- Two of these turn a helicopter's swashplate with its rotor head. Each swings from the head and drives the swashplate through a short link.
- Datum: where the head's cross bolt meets the shaft's axis; y along the bolt, x outward.
- Pivot: a fixed bush on the bolt, 2.3 mm across, from y -2.2 to -3.4, between the hub's flat and the bolt's head or nut.
- Obstacle: the hub's stem, 5 mm round about the shaft's axis.
- Knee: a grooved pin of 1 x 4 mm parallel to the bolt, at x 7.8, centred on y 0. The link's knuckle on it is 1.3 mm thick and 2.4 mm across.
- Swing: about 35° down to 20° up.
- Driving force at the knee, along the pin: under 1 N, at up to 5,020 rpm.
- Need: 40,000 a year.

The pivot sits to one side of the shaft and the knee on its centre line, with the hub's stem between. So the leg is cranked: it leaves the boss sideways, passes the stem and widens into a fork.

The drive acts sideways, along the pin, so stiffness that way matters more than strength. Glass-filled nylon gives it, and a mould parted through both holes forms the crank at no extra cost.

The boss is 3.8 mm across with a 2.36 mm hole, which leaves 0.06 mm of play on the bush. It is 1.1 mm thick, so it keeps 0.1 mm of end play when the bolt clamps the bush.

The fork is 4 mm wide, as long as the pin. Its slot of 1.5 mm lets the 1.3 mm knuckle swing with little side play. Each cheek is 1.25 mm thick, and the 0.99 mm hole grips the pin. A lead-in on one side starts it straight.

The model, in build123d:

```python
"""Follower arm. A boss on the cross bolt, a leg that is cranked round the hub's stem, and a fork for the link; origin on the bolt, which runs along y."""

from build123d import *

METAL_PRESS = 0.01
LEAD_IN = 0.3
STEM_D = 5
STEM_FLAT = 2.2
FOLLOWER_ARM = 7.8
KNUCKLE_D = 2.4
CHEEK = 1.25
PIN_D = 1
PIN_L = 4
BUSH_D, BUSH_L, FOLLOWER_BOSS, PIVOT_PLAY, END_PLAY = 2.3, 1.2, 3.8, 0.06, 0.1  # the arms swing on bushes that the cross bolt clamps


def outline(plane, corners):
    """A polygon on the plane; a corner (a, b, r) is rounded."""
    with BuildSketch(plane) as sketch:
        area = sum(p[0] * q[1] - p[1] * q[0] for p, q in zip(corners, [*corners[1:], corners[0]]))
        Polygon(*[c[:2] for c in (corners if area > 0 else corners[::-1])], align=None)
        for c in corners:
            if len(c) > 2:
                fillet(sketch.vertices().sort_by_distance((c[0], c[1], 0))[0], c[2])
    return sketch.sketch


def discs(plane, d, *centres):
    with BuildSketch(plane) as sketch:
        with Locations(*(centres or [(0, 0)])):
            Circle(d / 2)
    return sketch.sketch


def panel(plane, a0, a1, b0, b1, r=0):
    return outline(plane, [(a, b, r) if r else (a, b) for a, b in ((a0, b0), (a1, b0), (a1, b1), (a0, b1))])


def side_view(y):
    """Sketches in (x, z); extrudes toward -y."""
    return Plane.XZ.offset(-y)


def lead_in(at, into, d):
    """The chamfer at the mouth of a bore."""
    return Solid.make_cone(d / 2 + LEAD_IN, d / 2 - 0.05, LEAD_IN + 0.05, Plane(at, z_dir=into))


FOLLOWER_SIDE = -STEM_FLAT - END_PLAY / 2

inner, outer, half = FOLLOWER_SIDE, FOLLOWER_SIDE - BUSH_L + END_PLAY, PIN_L / 2
clear, web = STEM_D / 2 + 0.2, FOLLOWER_ARM - KNUCKLE_D / 2 - 0.6
with BuildPart() as arm:
    extrude(outline(Plane.XY, [(0, inner), (0, outer), (clear + 1, outer, 1), (web, -half), (FOLLOWER_ARM, -half), (FOLLOWER_ARM, half), (web - 1, half, 0.8), (clear + 0.8, -0.6), (clear - 0.4, inner, 1)]), KNUCKLE_D / 2, both=True)
    extrude(discs(side_view(inner), FOLLOWER_BOSS), inner - outer)
    extrude(discs(Plane.XZ, KNUCKLE_D, (FOLLOWER_ARM, 0)), half, both=True)
    extrude(panel(Plane.XY, web, FOLLOWER_ARM + KNUCKLE_D, CHEEK - half, half - CHEEK), KNUCKLE_D, both=True, mode=Mode.SUBTRACT)
    extrude(discs(side_view(inner), BUSH_D + PIVOT_PLAY), BUSH_L, mode=Mode.SUBTRACT)
    extrude(discs(Plane.XZ, PIN_D - METAL_PRESS, (FOLLOWER_ARM, 0)), half, both=True, mode=Mode.SUBTRACT)
    add(lead_in((FOLLOWER_ARM, -half, 0), (0, 1, 0), PIN_D), mode=Mode.SUBTRACT)

result = arm.part
```
